- A stepper motor's rotor has six toothed segments, each 16 mm long: 31 of these layers on an end sheet, which is the same but pierced to take the first layer's tabs, so that the segment's end is flat. Each segment passes the flux of a ring magnet, 46 mm outside and 22.5 mm inside, to the stator.
- Stator: bore 49 mm, teeth at a pitch of 7.2°, made of sheets too. Air gap 0.1 mm.
- Shaft: 21.95 mm across, with one straight groove 4 mm wide whose floor is 9.3 mm from the axis.
- Every second segment must stand half a tooth pitch from its neighbours, on that same groove.
- Torque: 12 N m over all six segments, so 2 N m each.
- Quantity: 3,720,000 a year.

The half-pitch offset is the puzzle: one groove, two angles, and ideally one sheet. I put a tongue in the bore a quarter pitch, 1.8°, off a tooth's centre. Turn the segment over and its teeth move by 3.6°, exactly half a pitch, so no second sheet is needed for the offset.

The pitch gives 50 teeth. Gaps between them are 1.9 mm wide, round-bottomed and, once ground, 1.1 mm deep. The outside is ground to 48.8 mm for the air gap once the segments are on the shaft. The sheet is therefore blanked at 48.9 mm: blanked at 48.8 mm it would have nothing to spare, and grinding 0.05 mm a side would open the air gap from 0.1 to 0.15 mm. The end sheet is ground along with it, so I ask its designer for the same 48.9 mm.

The sheet is 0.5 mm M400-50A, blanked out of the stator sheet's middle by the same die, so it costs no extra strip. The tongue is 3.9 mm wide and stops 0.3 mm above the groove's floor. Four ramped tabs, 4 × 1.5 mm, lock the sheets together. They repeat every 90°, between bore and teeth. Adhesive in the 22 mm bore carries the torque: 2 N m is under 0.2 MPa there.

CAD program (CadQuery, mm):

```python
"""Rotor sheet."""

import cadquery as cq

BORE_D = 49  # of the stator
SHEET_T = 0.5
TOOTH_GAP = 1.9
TOOTH_DEPTH = 1.1
LOCK_L = 4  # interlocks: ramped tabs, sheared along both sides, which the die clinches into the sheet before
LOCK_W = 1.5
LOCK_H = 0.3
ROTOR_TEETH = 50
AIR_GAP = 0.1  # between the honed bore and the ground rotor
ROTOR_D = BORE_D - 2 * AIR_GAP
GRIND_STOCK = 0.05  # a side, ground off once the segments are on the shaft
ROTOR_BORE = 22
ROTOR_LOCK_AT = (12, 12)
KEY_W = 4
KEY_FLOOR = 9.3  # from the axis
TONGUE_W = KEY_W - 0.1  # a ring of combs in the tooth gaps centres and aligns the segments while the adhesive sets
TONGUE_TIP = KEY_FLOOR + 0.3
TOOTH_PITCH = 360 / ROTOR_TEETH

tongue = (
    cq.Workplane("XY")
    .box(ROTOR_BORE / 2 - TONGUE_TIP, TONGUE_W, SHEET_T, centered=(False, True, False))
    .translate((TONGUE_TIP, 0, 0))
)

sheet = (
    cq.Workplane("XY")
    .circle(ROTOR_D / 2 + GRIND_STOCK)
    .circle(ROTOR_BORE / 2)
    .extrude(SHEET_T)
    .polarArray((ROTOR_D + TOOTH_GAP - TOOTH_DEPTH) / 2, TOOTH_PITCH / 4, 360, ROTOR_TEETH)
    .slot2D(TOOTH_DEPTH + TOOTH_GAP, TOOTH_GAP)
    .cutThruAll()
    .union(tongue)
)

tab = (
    cq.Workplane("XZ")
    .polyline([(-LOCK_L / 2, 0), (LOCK_H - LOCK_L / 2, -LOCK_H), (LOCK_L / 2 - LOCK_H, -LOCK_H), (LOCK_L / 2, 0)])
    .close()
    .extrude(LOCK_W / 2, both=True)
)
tabs = (
    cq.Workplane("XY")
    .rarray(2 * ROTOR_LOCK_AT[0], 2 * ROTOR_LOCK_AT[1], 2, 2)
    .eachpoint(lambda loc: tab.val().moved(loc))
)

result = sheet.union(tabs).cut(tabs.translate((0, 0, SHEET_T)))
```
